This member lies along one side of a large gantry printer, just above the floor. It carries three posts and passes their load to the machine's feet. Positions count from the middle of its length.

- Posts, 140 mm long and 80 mm wide, stand on its top at −1,000, 0 and +1,000 mm.
- Arms of the base grid, 100 mm wide and 200 mm high, meet its inner side at −935, 0 and +935 mm. They are flush with its top and underside.
- Levelling feet stand under it at −825, 0 and +825 mm. Their 70 mm square plates bear on the underside, and their M20 studs rise 30 mm above it.
- Caps 5 mm thick are welded onto both ends and close them. With the caps it is 2,150 mm long.
- Any post may press down with 4,000 N. Sag under it: 0.1 mm at most.
- Indoor workshop, dusty.
- 24 a year.

The arms fix a height of 200 mm and the posts a width of 80, so a stock hollow section of 80 x 200 mm in S235 fits both. It only has to be sawn and drilled.

The outer posts end at 1,070 mm from the middle, and the tube ends with them, at 2,140 mm overall. Each outer post stands 175 mm beyond its foot. With an 8 mm wall the section modulus at the foot's hole is about 160 cm³, so 4,000 N x 175 mm gives 4.4 MPa. The post sinks about 0.01 mm, counting the span behind the foot. The wall is thus far from its limit, and gives the welds of posts and arms solid metal.

Three 22 mm holes in the lower wall let the M20 studs rise inside. An 8 mm hole in the same wall vents the tube while it is welded shut.

CAD program (CadQuery, mm):

```python
"""Sill."""

import cadquery as cq

CLEAR = {3: 3.4, 4: 4.5, 5: 5.5, 6: 6.6, 8: 9, 10: 11, 12: 14, 16: 17.5, 20: 22}
WALL, VENT_D, CAP_T = 8, 8, 5
DEPTH = 2150
SILL = (80, 200)
FOOT_Y = 250
LONG_L = DEPTH - 2 * CAP_T


def row(pitch, count):
    return [(k - (count - 1) / 2) * pitch for k in range(count)]


def hollow_section(size, wall, length):
    """A rectangular tube along x."""
    outer = cq.Workplane("XY").box(length, *size).edges("|X").fillet(2 * wall)
    inner = (
        cq.Workplane("XY")
        .box(length, size[0] - 2 * wall, size[1] - 2 * wall)
        .edges("|X")
        .fillet(wall)
    )
    return outer.cut(inner)


size = SILL
length = LONG_L
foot_xs = row(DEPTH / 2 - FOOT_Y, 3)

underside = cq.Workplane("XY", origin=(0, 0, -size[1] / 2))
vent = underside.center(length / 4, 0).circle(VENT_D / 2).extrude(WALL)  # weld vent
feet = underside.pushPoints([(x, 0) for x in foot_xs]).circle(CLEAR[20] / 2).extrude(WALL)

result = hollow_section(size, WALL, length).cut(vent).cut(feet)
```
